- Common electrical point of a matching network: joins two capacitor stators, a fixed capacitor and the incoming feed.
- Datum: midway between the two capacitors, on the case floor; x right, h up, in mm. This part's rear face is y = 0.
- Stators: four M4 rods at x ±12 and ±68, h 37. The part is clamped flat in both stacks, between the last plate and hexagon pillars 7 across flats; 1.5 is allowed for it there.
- Fixed capacitor: upright, 20 diameter, top face at h 18, with an M4 thread at x 0, 15 ahead of the rear face.
- Feed wire: M4 ring terminal at x −56, h 25.5.
- Currents at 13.56 MHz: 12 A to one stator, 15.5 A to the other, 3.5 A to the fixed capacitor.
- A nut 15 across corners turns at x +40, h 65 and differs by 2.3 kV peak; keep 10 away.
- Quantity: 300 a year.

Four rods lie in one row, so a flat strip joins them directly. It is copper, 148 × 23 mm and 1.5 mm thick, clamped in the stacks themselves. This needs no extra screws for the stators and gives each joint the full pressure of its pillar.

The height follows from two neighbours. The lower edge sits 21 mm above the floor, 3 mm over the fixed capacitor's top, which leaves room for a bend. The upper edge stops 7 mm above the rods, at 44 mm, which leaves 65 − 7.5 − 44 = 13.5 mm to the turning nut at 2.3 kV.

A tab 16 mm wide folds forward from the lower edge and lies on the fixed capacitor, so its current takes the shortest way. All holes are 4.5 mm, which allows for small errors between the two stacks.

At 13.56 MHz the current runs in the outer 18 µm. Width and a clean surface count more than thickness, so the laser-cut and bent part is tumbled and silver-plated.

The part in FreeCAD (millimetres):

```python
"""Stator link. Clamped on the last plate of both stators by their rods; its tab lies on the fixed (padding) capacitor.

Drawn about the middle of its outline: x right, y up from h 31, z forward from the rear face.
"""

import FreeCAD as App
import Part
from FreeCAD import Vector
import math

X, Y, Z = Vector(1, 0, 0), Vector(0, 1, 0), Vector(0, 0, 1)
FORE = App.Rotation(X, 90)
AFT = App.Rotation(X, 90) * App.Rotation(Y, 180)
M4_CLEAR = 4.5
LOCK_T = 0.9
T = 2
BASE_Z = 3
FLOOR = BASE_Z + T
CAP_X, CAP_Z, CAP_Y = (72, 152), 70, 157  # in the case's axes, floor at 5: x and height of the two shafts, y where the stacks' front pillars start
STACK = 60
BLADE_T = 1
STATOR_W = 68
ROD_AT = 28
RODS = [(-ROD_AT, -ROD_AT), (ROD_AT, -ROD_AT)]
PILLAR_L = 15
LINK_T = 1.5
CAP_L = 2 * PILLAR_L + STACK + BLADE_T + LINK_T
STRAP_W = 16
STRAP_EDGE = 7
PADDER_H = 18
PADDER_REACH = 15
LINK_H = CAP_Z - ROD_AT + STRAP_EDGE - FLOOR - PADDER_H


def at(x, y, z, turn=App.Rotation()):
    return App.Placement(Vector(x, y, z), turn)


CAPS = [at(x, CAP_Y, CAP_Z, AFT) for x in CAP_X]
ROD_SEATS = [cap * at(x, y, CAP_L - PILLAR_L) for cap in CAPS for x, y in RODS]
LINK = at(sum(CAP_X) / 2, CAP_Y + CAP_L - PILLAR_L, FLOOR + PADDER_H + LINK_H / 2, FORE)
PADDER = at(LINK.Base.x, LINK.Base.y - PADDER_REACH, FLOOR)
FEED_LUG = LINK * at(-56, -5.5, 0, App.Rotation(Y, 180))
PADDER_SCREW = PADDER * at(0, 0, PADDER_H + LINK_T + LOCK_T)


def pan(w, h, depth, t, r, **flanges):
    """A sheet of w x h outside with flanges bent up to +z. Each named side gives the flange's ends, in from the corners."""
    back = {side: t + r if side in flanges else 0 for side in ("east", "north", "west", "south")}
    sheet = Part.makeBox(
        w - back["west"] - back["east"],
        h - back["south"] - back["north"],
        t,
        Vector(back["west"] - w / 2, back["south"] - h / 2, 0),
    )
    for side, (first, last) in flanges.items():
        turn = 90 * list(back).index(side)
        edge, length = (h / 2, w) if turn % 180 else (w / 2, h)
        start = first - length / 2
        bend = Vector(edge - t - r, start, t + r)
        slant = Vector(math.sqrt(0.5), 0, -math.sqrt(0.5))
        outer = [bend - Z * (t + r), bend + slant * (t + r), bend + X * (t + r)]
        inner = [bend + X * r, bend + slant * r, bend - Z * r]
        tip_out, tip_in = Vector(edge, start, depth), Vector(edge - t, start, depth)
        profile = Part.Wire([
            Part.Arc(*outer).toShape(),
            Part.makeLine(outer[2], tip_out),
            Part.makeLine(tip_out, tip_in),
            Part.makeLine(tip_in, inner[0]),
            Part.Arc(*inner).toShape(),
            Part.makeLine(inner[2], outer[0]),
        ])
        flange = Part.Face(profile).extrude(Y * (length - first - last))
        sheet = sheet.fuse(flange.rotated(Vector(0, 0, 0), Z, turn))
    return sheet.removeSplitter()


def holes(place, spots, d):
    drill = Part.makeCylinder(d / 2, 15, Vector(0, 0, 0), Vector(0, 0, -1))
    return [drill.transformed((place.inverse() * spot).toMatrix()) for spot in spots]


width = CAP_X[1] - CAP_X[0] + STATOR_W
link = pan(width, LINK_H, PADDER_REACH + STRAP_EDGE, LINK_T, LINK_T, south=[(width - STRAP_W) / 2] * 2)
link = link.cut(holes(LINK, ROD_SEATS + [FEED_LUG, PADDER_SCREW], M4_CLEAR))

result = link
Part.show(result)
```
